Please design the seal for the cover under a robot arm's base. The arm stands on a table in dust and splashes (IP54), and the cover comes off only for service.

Take the base's axis as datum. The opening is 104 mm across. Round it lies a flat land that ends at a wall of 121 mm diameter. The cover is a flat aluminium disc that seats on metal outside that wall, which leaves exactly 1.0 mm between cover and land. Four M3 screws hold the cover, on a 113 mm circle at 0, 90, 180 and 270°. They pass through the land into the base's inside, so water must not creep along them either. They go in with threadlocker, which seals their threads. The seal carries no load except its own squeeze. We need 1,000 a year.

The gap is fixed at 1.0 mm by metal contact, so the seal only has to fill it softly enough for four M3 screws to close a thin cover without bowing it. Closed-cell foam does that. A 1.5 mm sheet is squeezed by 0.5 mm, a third of its thickness.

A flat ring is die cut from sheet in one stroke, holes included. It runs from 104 mm, flush with the opening, to 120 mm, which leaves 0.5 mm to the wall all round.

The screws pass through the ring in 3.4 mm holes. This leaves 2.8 mm of foam inside each hole and 1.8 mm outside it, so the squeezed foam bars the way from the wall to every screw, and from every screw to the opening. It doesn't seal the screw itself: the hole stands 0.2 mm clear of it all round, and water that gets past the head can creep up to the thread. The threadlocker stops it there, so it must be put on afresh whenever the cover has been off.

CAD program (FreeCAD, mm):

```python
"""Base gasket. Closed-cell foam, squeezed by a third when the cover seats on the metal round it."""

import math
import FreeCAD as App
import Part
from FreeCAD import Vector

CLEAR = {3: 3.4, 4: 4.5, 5: 5.5, 6: 6.6, 10: 11}
BASE_OPENING = 52
COVER_CIRCLE = 56.5
GASKET = 1.5
GASKET_R = 60


def radial(r, angle, z=0):
    return Vector(r * math.cos(math.radians(angle)), r * math.sin(math.radians(angle)), z)


def circle(r, angles):
    return [radial(r, a) for a in angles]


def ring(inner, outer, z0, z1):
    base = Vector(0, 0, z0)
    return Part.makeCylinder(outer, z1 - z0, base).cut(Part.makeCylinder(inner, z1 - z0, base))


def rods(places, d, length):
    return [Part.makeCylinder(d / 2, length, p) for p in places]


COVER_ANGLES = (0, 90, 180, 270)

piece = ring(BASE_OPENING, GASKET_R, 0, GASKET)
piece = piece.cut(rods(circle(COVER_CIRCLE, COVER_ANGLES), CLEAR[3], GASKET))

result = piece
Part.show(result)
```
